- Front cross member of a U frame that carries a water-filled spiked drum behind a tractor.
- Datum: the beam's middle. Two side arms, 50.8 mm square tube with a 4 mm wall, run rearward with centre lines 952.5 mm to each side, level with the beam.
- A mast's base plate sits on top, held by four M12 bolts on the beam's centre line at 54 and 162 mm to each side. Each bolt pulls 25 kN, and a plate below spreads the pull.
- Hitch lugs are welded to the front, centred in pairs 355 mm to each side. A 45 mm high bar, flush with the top, is welded between them.
- Lifted: 1,150 N down at each arm, 322 mm behind the beam. The top link pulls 2,600 N forward, 402 mm above the beam's top.
- Working: 1,000 N forward at each lug pair.
- Outdoors; 1,500 a year.

The beam has to take bending in two directions and twist from the arms, which suits a closed square section. I match the arms with 50.8 mm S355 tube and a 4 mm wall, so the corner walls meet.

Both ends are sawn at 45 degrees. The mitres close the tubes at the corners and make the front face 1,956 mm long.

The lifted drum bends the beam by 1,150 N × 597 mm = 690 Nm. At a bolt hole the section modulus is about 7,870 mm³, so the stress is 87 MPa. The top link adds 1,300 N × 355 mm = 460 Nm on plan, about 45 MPa. Both together stay well below 355 MPa. The open mitre itself is the weaker place and needs a test.

Four 13.5 mm holes, drilled through both walls in a jig, give the M12 bolts 1.5 mm of play for weld distortion. The tube is powder coated after welding.

The part in CadQuery (millimetres):

```python
"""Beam. Along x, mitred toward the arms."""

import cadquery as cq

BOLT_HOLE = 13.5
TUBE = 50.8
FRAME_WALL, FRAME_R = 4, 6  # of beam and arms, whose butt-welded mitres carry the lifted drum
ARM_X = 952.5
BASE_BOLT_PITCH = 108
BASE_BOLT_XS = [(k - 1.5) * BASE_BOLT_PITCH for k in range(4)]


def square_tube(side, wall, radius, length):
    bore = side - 2 * wall
    outer = cq.Workplane("XY").box(length, side, side).edges("|X").fillet(radius)
    inner = cq.Workplane("XY").box(length, bore, bore).edges("|X").fillet(radius - wall)
    return outer.cut(inner)


# plan outline with 45 degree ends, wider than the tube in y
mitres = (
    cq.Workplane("XY")
    .polyline(
        [
            (-ARM_X - TUBE, TUBE),
            (ARM_X + TUBE, TUBE),
            (ARM_X - TUBE, -TUBE),
            (-ARM_X + TUBE, -TUBE),
        ]
    )
    .close()
    .extrude(TUBE, both=True)
)

beam = (
    square_tube(TUBE, FRAME_WALL, FRAME_R, 2 * (ARM_X + TUBE))
    .intersect(mitres)
    .copyWorkplane(cq.Workplane("XY", origin=(0, 0, TUBE / 2)))
    .pushPoints([(x, 0) for x in BASE_BOLT_XS])
    .hole(BOLT_HOLE)
)

result = beam
```
